- Inside a fork leg of a field robot, this piece passes the push of a preload screw down to the coil spring.
- Datum: the spring's upper end.
- Spring: 26 mm outside, 3 mm wire, so 20 mm inside. It must stay central.
- Screw: M8 with a flat end of about 5.5 mm, on the axis, 225 mm above the datum when backed off.
- Tube: 29 mm bore, aluminium, over the whole length.
- Load: 154 N at rest, about 290 N with the fork fully in.
- Motion: a few millimetres when the preload is set; otherwise still, but shaken.
- It must not rattle or score the tube.
- 40 a year.

The piece bridges 225 mm between screw and spring in a tube that it must not score. Acetal is kind to the aluminium and needs no grease. Extruded rod comes up to about 0.9 mm over its nominal size, so 28 mm rod could all but fill the bore. The body is therefore turned to 28 mm from 30 mm rod, which leaves 0.5 mm all round.

At the bottom a spigot of 19.4 mm, 12 mm long, enters the spring's 20 mm bore and keeps it central. The shoulder above it takes the last coil. The spigot's 1 mm chamfer catches a spring that stands up to 1.3 mm off the spigot's axis. In the tube the two can lie 2 mm apart, so the piece, dropped in blind, may need a turn and a nudge before it sinks the last 12 mm.

The top is left flat for the screw. Its 5.5 mm end has 24 mm², so 290 N press with 12 MPa and the resting load with about 6.5 MPa, low enough for acetal. No metal cap is needed.

The model, in CadQuery:

```python
"""Plunger. Passes the preload screw's push down to the spring."""

import cadquery as cq

DROOP = 30
EDGE = 0.5  # lead-in chamfer
TUBE_BORE = 29
TUBE_Z = 358
TUBE_TOP = 870
CAP_THREAD_L = 12
CAP_T = 5
BUMPER_L = 12
SEAT_T = 13
ROD_TOP = TUBE_Z + CAP_THREAD_L + DROOP + BUMPER_L
SPRING_D = 26
SPRING_WIRE = 3
SPRING_L = 200
SPRING_Z = ROD_TOP + SEAT_T
PLUNGER_TOP = TUBE_TOP + CAP_T - 25

r, spigot, top = TUBE_BORE / 2 - 0.5, SPRING_D / 2 - SPRING_WIRE - 0.3, PLUNGER_TOP - SPRING_Z - SPRING_L
plunger = (
    cq.Workplane("XY")
    .circle(r)
    .extrude(top)
    .faces(">Z")
    .edges()
    .chamfer(1)
    .faces("<Z")
    .edges()
    .chamfer(EDGE)
    .faces("<Z")
    .workplane()
    .circle(spigot)
    .extrude(12)
    .faces("<Z")
    .edges()
    .chamfer(1)
)

result = plunger
```
